Design the hot plate that welds film to the rims of a microplate.

- It must cover the plate's top, 124.4 × 82.2 mm, which may stand 0.4 mm off centre. Datum: centre of the sealing face; x along the long side, y rearward, z up.
- It hangs from a plate 10 mm above it, by M3 screws at (±57, ±22).
- Heat comes from two cartridges, 10 mm in diameter and 85 mm long, put in from the rear. Each has a flange with an M3 hole 10 mm from its axis.
- A probe of 3 mm enters 15 mm from the rear and must be clamped. A cut-out, 12 mm high, with M3 holes 24 mm apart along x, sits on top, near the rear edge, with its middle at (8, 35), where the plate above is notched for it. An M4 earth screw goes in the rear face.
- It works up to 200 °C, even within ±1.5 °C over the wells, and reaches 170 °C within 6 minutes on 256 W.
- Force: up to 150 N on the face. Film must not stick.
- Yearly need: 1,000.

Even heat and quick warming pull against each other: a thicker plate spreads heat better but takes longer. Aluminium conducts well and is light, so I mill a 128 × 86 × 14 mm block, face it last and give the sealing face a PTFE coat. The bores, the threads and the earth screw's seat are masked and stay bare, as the coat would narrow the bores and insulate the earth.

The 10 mm heater bores set the thickness. They leave 2.5 mm below and 1.5 mm above. They lie 72 mm apart, slightly outside the quarter points, because the ends lose heat too. They run right through, so they can be reamed, and a stuck cartridge can be pushed out.

The block weighs about 0.38 kg. Warming it by 160 K takes 0.38 × 900 × 160 = 55 kJ, or 214 s at 256 W. That leaves room for losses and the heaters' own mass. Evenness remains to be tested.

The hanging threads are 10 mm deep and stay clear of the sealing face. A set screw from above clamps the probe.

The model, in CadQuery:

```python
"""Platen."""

import cadquery as cq

PITCH = {2: 0.4, 3: 0.5, 4: 0.7, 5: 0.8}


def sides(*points):
    """The points, then their mirror images across the middle plane."""
    return [(s * x, *rest) for s in (1, -1) for x, *rest in points]


def corners(x, y, at=(0, 0)):
    return [(at[0] + u, at[1] + v) for u, v in sides((x, -y), (x, y))]


blind_thread = 6
platen_size = (128, 86)
platen_t = 14
head_corner = 4
platen_back = platen_size[1] / 2
clamp_screws = corners(57, 22)
clamp_thread = 10
heater_d = 10
heater_x = 36
heater_z = 7.5
heater_ear = 10
heater_bores, heater_screws = (sides((x, heater_z)) for x in (heater_x, heater_x + heater_ear))
earth_x, earth_thread, probe_x, probe_z, probe_d, probe_deep, probe_screw_y = 12, 9, 53, 7, 3.1, 16, platen_back - 7
# Seen from behind, x runs the other way
head_earth, probe_place = [(-earth_x, heater_z)], [(-probe_x, probe_z)]
cutout_at = (8, platen_back - 8)
cutout_screws = [(cutout_at[0] + x, cutout_at[1]) for x in (-12, 12)]

top = cq.Workplane("XY", origin=(0, 0, platen_t))
back = cq.Workplane(cq.Plane(origin=(0, platen_back, 0), xDir=(-1, 0, 0), normal=(0, 1, 0)))


def holes(body, d, face, points, deep=None):
    return body.copyWorkplane(face).pushPoints(points).hole(d, deep)


def tapped(body, size, deep, face, points):
    """Blind threads, drilled three pitches deeper."""
    body = holes(body, size, face, points, deep)
    return holes(body, size - PITCH[size], face, points, deep + 3 * PITCH[size])


platen = (
    cq.Workplane("XY")
    .box(*platen_size, platen_t, centered=(True, True, False))
    .edges("|Z")
    .fillet(head_corner)
)
platen = holes(platen, heater_d, back, heater_bores)
platen = tapped(platen, 3, blind_thread, back, heater_screws)
platen = tapped(platen, 3, blind_thread, top, cutout_screws)
platen = tapped(platen, 3, clamp_thread, top, clamp_screws)
platen = tapped(platen, 4, earth_thread, back, head_earth)
platen = holes(platen, probe_d, back, probe_place, probe_deep)
platen = holes(platen, 3, top, [(probe_x, probe_screw_y)], platen_t - probe_z)

result = platen
```
